A front lever works a switch on a cabinet's back wall through an M10 threaded rod. This part joins the rod to a crank at the switch and lets the fitter set the length. Lengths count from the crank's bolt, along the rod.

- Crank: 4 mm thick, with an eye of 11 mm radius. It turns on a sleeve 4.4 mm long, which an M8 bolt clamps.
- Rod: in line with the bolt's centre. Its end lies 189 mm from the bolt, and up to 10 mm nearer or farther depending on the cabinet.
- Two M10 nuts, 16 mm across flats and 8.4 mm high, fix the rod. Both must be within a spanner's reach.
- At its closest the bolt's centre is 19.4 mm from the wall, with the rod sloping by 13°. Nothing may touch the wall.
- Thrust against a welded switch contact: 2.6 kN, with no lasting bend.
- Indoors, 4,000 a year. The toolroom has no time for a die.

One end has to straddle a thin crank and the other has to house a nut. A single strip does both, bent from one fork tip round to the other, with the same 4 mm inside radius at every bend, so no die is needed. It is S700MC, 25 x 2.5 mm, zinc-plated.

The fork's legs are 4.4 mm apart, the sleeve's length, so the bolt clamps them without pinching the crank. They run 11 mm past the bolt. At a 13° slope they reach 11 cos 13° + 12.5 sin 13° = 13.5 mm toward the wall, which leaves about 6 mm.

In the middle the two legs lie together and are riveted, so that they cannot spread under thrust.

The far end is a box, 27 mm wide inside and open at the sides, where a spanner reaches the inner nut. Its end wall is 219 mm from the bolt. With the nut on, about 19 mm of thread remains inside, enough for a cabinet 10 mm deeper.

The thrust decides the steel: at 2.6 kN a yoke of S355 takes a lasting bend. Each half of the end wall carries 1.3 kN from the nut's edge, 7.3 mm from the rod's centre, to the middle of the box's side, at 14.75 mm: 1300 x 7.45 / (25 x 2.5² / 6) = 370 MPa. The sides bow and add about a third, so I estimate 500 MPa, still to be tested, where S355 yields at 355 MPa. S700MC yields at 700 MPa and takes the same 4 mm bends. It springs back further than S355, so the bending angles are set on trial pieces.

The model, in OpenSCAD:

```openscad
// Yoke.

$fn = 96;

M10_HOLE = 10.5;
PLAY = 0.2;
CLOSE = 0.1;
OUTER_T = 4;
YOKE_T = 2.5;  // S700MC; S355 would yield at the box's end wall
YOKE_BEND = 4;
YOKE_W = 25;
YOKE_TAIL = 11;
YOKE_L = 219;
YOKE_BOX = 32;
JOGGLE_AT = 66;
JOGGLE_ANGLE = 20;
SPREAD_AT = 138;
SPREAD_ANGLE = 35;
YOKE_RIVET = 4;
YOKE_RIVET_AT = 103;
PIVOT_D = 8;
eps = 0.01;

function polar(radius, angle) = radius * [cos(angle), sin(angle)];

function heading(way) = atan2(way.y, way.x);

function turn_at(before, corner, after) = heading(after - corner) - heading(corner - before);

function reversed(list) = [for (i = [len(list) - 1 : -1 : 0]) list[i]];

// One face of a folded strip, offset to the left of its middle line, with bends of the given middle radius.
function face(line, offset, bend) =
    let (last = len(line) - 1)
    [
        line[0] + polar(offset, heading(line[1] - line[0]) + 90),
        for (i = [1 : last - 1])
            let (
                way = heading(line[i] - line[i - 1]),
                turn = turn_at(line[i - 1], line[i], line[i + 1]),
                side = sign(turn),
                centre = line[i] + polar(bend / cos(turn / 2), way + turn / 2 + 90 * side),
                steps = ceil(abs(turn) / 360 * $fn)
            )
            for (k = [0 : steps])
                centre + polar(bend - side * offset, way + turn * k / steps - 90 * side),
        line[last] + polar(offset, heading(line[last] - line[last - 1]) + 90)
    ];

// The section of a symmetric folded strip, from the corners of one half of its middle line.
module folded(half, thickness, radius) {
    line = concat([for (p = reversed(half)) [-p.x, p.y]], half);
    bend = radius + thickness / 2;
    polygon(concat(face(line, -thickness / 2, bend), reversed(face(line, thickness / 2, bend))));
}

// Corners of one leg's middle line: box, closed waist, fork.
function yoke_line() =
    let (
        box = (YOKE_BOX - YOKE_T) / 2,
        waist = (YOKE_T + CLOSE) / 2,
        fork = (OUTER_T + YOKE_T) / 2 + PLAY
    )
    [
        [box, YOKE_L - YOKE_T / 2],
        [box, SPREAD_AT + (box - waist) / tan(SPREAD_ANGLE)],
        [waist, SPREAD_AT],
        [waist, JOGGLE_AT + (fork - waist) / tan(JOGGLE_ANGLE)],
        [fork, JOGGLE_AT],
        [fork, -YOKE_TAIL]
    ];

module yoke() {
    difference() {
        rotate([-90, -90, 0])
            linear_extrude(height = YOKE_W, center = true)
                folded(yoke_line(), YOKE_T, YOKE_BEND);
        cylinder(h = YOKE_BOX + 2 * eps, d = PIVOT_D + PLAY, center = true);
        translate([YOKE_RIVET_AT, 0, 0])
            cylinder(h = YOKE_BOX + 2 * eps, d = YOKE_RIVET + CLOSE, center = true);
        translate([YOKE_L - YOKE_T - eps, 0, 0])
            rotate([0, 90, 0])
                cylinder(h = YOKE_T + 2 * eps, d = M10_HOLE);
    }
}

yoke();
```
